Sixty times a year a small bracket is needed that holds the vacuum nozzle of an IC handling robot under the foot of its head's upright. Measured forward from the upright's back face, the foot is 10 mm deep and 36 mm wide, with three M3 threads 7 mm deep at 5 mm, spaced 12 mm apart; the nozzle's upright axis is at 22 mm, and its M10 x 0.75 bush, 24 mm long, is held by two nuts 5 mm thick and 16 mm across flats, with a 0.8 mm earthing lug under the upper one. Later tools of up to 5 kg hang at the nozzle's axis and pull down with 74 N when accelerated upward at 5 m/s², in a static-protected room at 10 to 40 °C.

A flat plate under the upright is enough, milled from 6061-T6 bar and anodised: 36 mm wide like the upright, 33 mm deep and 6 mm thick.

The nozzle passes through a plain 10.2 mm hole. Its two nuts grip the plate, so the nozzle's height can be set on its own thread. Plate, nuts and lug take 16.8 mm of the 24 mm bush, which leaves about 7 mm for that. The plate reaches 11 mm past the hole's centre, so the nut's corners, at 9.2 mm, stay on it.

Three M3 screws come up from below. The load tries to tip the plate about the upright's back edge, so together they hold 74 N x 22 / 5 = 326 N, or 109 N each.

The weakest section is the row of screw holes, where 25.8 mm of width remains: 74 N x 17 mm / (25.8 x 6² / 6) = 8 MPa.

CAD program (CadQuery, mm):

```python
"""Nozzle shelf."""

import cadquery as cq

CLEAR = {2.5: 2.9, 3: 3.4, 4: 4.5, 5: 5.5, 6: 6.6, 8: 9}
STEM_WIDE = 36
STEM_WALL = 10
STEM_BOLTS = (-12, 0, 12)
NOZZLE_OUT = 22
SHELF_T = 6
NOZZLE_THREAD = 10

shelf = (
    cq.Workplane("XY", origin=(0, -NOZZLE_OUT - 11, -SHELF_T))
    .box(STEM_WIDE, NOZZLE_OUT + 11, SHELF_T, centered=(True, False, False))
    .edges("|Z")
    .fillet(3)
    .faces(">Z")
    .workplane(origin=(0, 0, 0))
    .pushPoints([(0, -NOZZLE_OUT)])
    .hole(NOZZLE_THREAD + 0.2)
    .faces(">Z")
    .workplane(origin=(0, 0, 0))
    .pushPoints([(x, -STEM_WALL / 2) for x in STEM_BOLTS])
    .hole(CLEAR[3])
)

result = shelf
```
